Lids on an outdoor vehicle are lifted by a bar handle, an aluminium tube with 25 mm outside and 22 mm inside diameter. One of these pieces carries each end of the bar. Measured from a 6.6 mm screw hole in the lid's flat outer face, the tube begins 48 mm along the lid and its axis lies 48 mm above the face. An M6 screw comes through the 2 mm lid from inside and reaches 14 mm beyond it. Gloved hands must get round the bar, and nothing may catch a sleeve. A hard pull on a frozen lid is 200 N, shared by both ends. Each vehicle has two such handles and 50 vehicles are built a year, so 200 pieces are needed.

The bracket has to lead a hand smoothly from a flat lid into a round bar. I sweep a 25 mm round section, the bar's own diameter, straight up from the lid, slanting outward, then level into the tube, with 16 mm bend radii. Bar and bracket meet without a step, and 35 mm remain between bar and lid for a glove.

Printed in PA12 powder, the curved shape needs neither a mould nor supports. It can also be solid: 100 N at 48 mm gives 4.8 N m, only about 3 MPa at the foot.

A spigot of 21.7 mm diameter and 20 mm length enters the tube and is glued there, with 0.15 mm all round for the glue. Its end has a 1 mm chamfer.

One screw is enough, because the bar keeps both brackets from turning. The foot has a 7 mm hole, 15 mm deep, for a melted-in M6 brass insert, since a thread in nylon would wear.

The model, in CadQuery:

```python
"""Handle bracket."""

import cadquery as cq

HANDLE_D = 25
HANDLE_WALL = 1.5
HANDLE_OUT = 48
HANDLE_RUN = 48

HANDLE_BORE, HANDLE_SPIGOT, INSERT_M6 = HANDLE_D - 2 * HANDLE_WALL, 20, (7, 12)

path = cq.Wire.makePolygon(
    [
        cq.Vector(0, 0, 0),
        cq.Vector(0, 0, 14),
        cq.Vector(22, 0, HANDLE_OUT),
        cq.Vector(HANDLE_RUN, 0, HANDLE_OUT),
    ]
).fillet(16)

spigot = (
    cq.Workplane("YZ", origin=(HANDLE_RUN, 0, HANDLE_OUT))
    .circle(HANDLE_BORE / 2 - 0.15)
    .extrude(HANDLE_SPIGOT)
    .faces(">X")
    .edges()
    .chamfer(1)
)

bracket = (
    cq.Workplane("XY")
    .circle(HANDLE_D / 2)
    .sweep(path)
    .union(spigot)
    .cut(cq.Workplane("XY").circle(INSERT_M6[0] / 2).extrude(INSERT_M6[1] + 3))
)

result = bracket
```
